- Divides the mixer motor's bay, at the right rear of a solvent pump, from drive and electronics, and carries the main board.
- Sizes in mm: x right of the case's middle, y back from its front, z above the bench.
- Floor: top at z 11.5. M4 screws come up through it at x/y 70/327, 115/327, 41/360 and 41/440.
- Right side: M5 screws come in at y 327, through the cover at z 171.5 and the mixer's panel at z 73. Inner faces at x 138.5; the panel starts at y 316. A chassis sill stands there up to z 28.
- Board: upright, its bay-side face at x 23.5, holes at y 329 and 453, z 54 and 182. Sockets within y 346 to 398, z 139 to 181 are plugged from the bay.
- Room: drive ends at y 270, rear wall at 462.5, cover at z 195.5.
- Light loads; indoors, 3 to 40 °C. 600 a year.

One sheet can be partition, board carrier and support for two outer panels. I punch and bend it from 1.5 mm galvanised steel, which needs no paint inside a case.

Seen from above it is a U, open to the rear. The front web stands at y 316, level with the panel's edge. The long left leg carries the board on 8 mm standoffs pressed through the sheet, and has a 52 x 42 mm window to its sockets. The right leg is only 21 mm long, enough for the two side screws, and stops at z 30 to pass over the sill.

Two 18 mm feet turn into the bay. They end short of each other and of the upright bend, so each folds freely.

The floor and side screws arrive from outside; once the case is closed, no nut could be held behind them. A plain 1.5 mm sheet gives M5 less than two turns of thread, so the holes are drawn into collars 2.7 mm high: 2.7 / 0.8 = 3.4 turns. The side collars keep 4.7 mm from the bend, so bending does not distort them.

The model, in OpenSCAD:

```openscad
// Inner wall.

$fn = 96;

WIDTH = 280;
DEPTH = 464;
BOTTOM = 10;
TOP = 197;
CORNER = 7;
T = 1.5;     // sheet
BEND = 1.5;  // inside radius
SIDE = WIDTH / 2;
FLOOR = BOTTOM + T;
CHASSIS_SIDE = SIDE - T - 0.25;  // leaves the coated cover room to slide on
FRONT_SCREWS = [[33.5, 171.5], [33.5, 46.5]];
BAY_SCREW_Y = 327;
UPPER_Z = FRONT_SCREWS[0][1];
PANEL_Z = 73;
// length of the short leg, height of the chassis's sill, rise of the wall's collars above the sheet
FLANGE = 21;
SILL = 18;
COLLAR = 1.2;
// inner wall round the mixer's bay
BAY_X = 30;
BAY_Y = 316;
BAY_FOOT = 18;
BAY_SCREWS = [[70, BAY_Y + 11], [115, BAY_Y + 11], [BAY_X + 11, 360], [BAY_X + 11, 440]];
BAY_WINDOW = [372, 160, 52, 42];  // y, z, length, height: pressure module and mixer sockets
BOARD_AT = [391, 118];
BOARD_HOLES = [124, 128];
BOARD_POSTS = [for (i = [-1, 1], k = [-1, 1])
    [BOARD_AT[0] + i * BOARD_HOLES[0] / 2, BOARD_AT[1] + k * BOARD_HOLES[1] / 2]];

right = CHASSIS_SIDE;
knee = BEND + T;
top = TOP - CORNER - 2;
eps = 0.01;

// Rectangle by middle and size.
module field(box) {
    translate([box[0], box[1]]) square([box[2], box[3]], center = true);
}

// Rectangle standing on y = 0, its lower corners rounded.
module outline(width, height, radius) {
    intersection() {
        translate([-width / 2, 0]) square([width, height]);
        hull() {
            for (i = [-1, 1])
                translate([i * (width / 2 - radius), radius]) circle(radius);
            translate([-width / 2, radius]) square([width, height]);
        }
    }
}

// Section of a sheet bent to a U, standing on its outside.
module channel(width, height, radius = BEND) {
    difference() {
        outline(width, height, radius + T);
        translate([0, T]) outline(width - 2 * T, height - T + eps, radius);
    }
}

module foot(length) {
    linear_extrude(length)
        difference() {
            translate([BAY_FOOT, 0]) channel(2 * BAY_FOOT, knee + 1);
            field([2 * BAY_FOOT, 0, 2 * BAY_FOOT, 4 * knee]);
        }
}

// Tapped collars drawn out of the sheet; z points from its outer face inward.
module collar(d) {
    cylinder(h = T + COLLAR, d = d + T);
}

module collar_hole(d) {
    translate([0, 0, -eps]) cylinder(h = T + COLLAR + 2 * eps, d = d);
}

module at_bay_screws() {
    for (p = BAY_SCREWS)
        translate([p[0], p[1], FLOOR]) children();
}

module at_side_screws() {
    for (z = [UPPER_Z, PANEL_Z])
        translate([right, BAY_SCREW_Y, z]) rotate([0, -90, 0]) children();
}

module bent_wall() {
    difference() {
        translate([(BAY_X + right) / 2, BAY_Y, FLOOR + knee])
            linear_extrude(top - FLOOR - knee)
                channel(right - BAY_X, DEPTH - BAY_Y - 4);

        // the short leg takes the side screws, above the sill
        translate([right - knee, 0, 0])
            rotate([90, 0, 90])
                linear_extrude(knee + eps) {
                    field([DEPTH, TOP / 2, 2 * (DEPTH - BAY_Y - FLANGE), TOP]);
                    field([BAY_Y, BOTTOM, 4 * FLANGE, 2 * SILL + 4]);
                }
    }
}

difference() {
    union() {
        bent_wall();

        // feet
        translate([52, BAY_Y, FLOOR]) rotate([90, 0, 90]) foot(76);
        translate([BAY_X, DEPTH - 12, FLOOR]) rotate([90, 0, 0]) foot(110);

        at_bay_screws() collar(4);
        at_side_screws() collar(5);
    }

    translate([BAY_X - eps, 0, 0])
        rotate([90, 0, 90])
            linear_extrude(T + 2 * eps) {
                field(BAY_WINDOW);
                for (p = BOARD_POSTS)
                    translate(p) circle(d = 4.2);
            }

    at_bay_screws() collar_hole(4);
    at_side_screws() collar_hole(5);
}
```
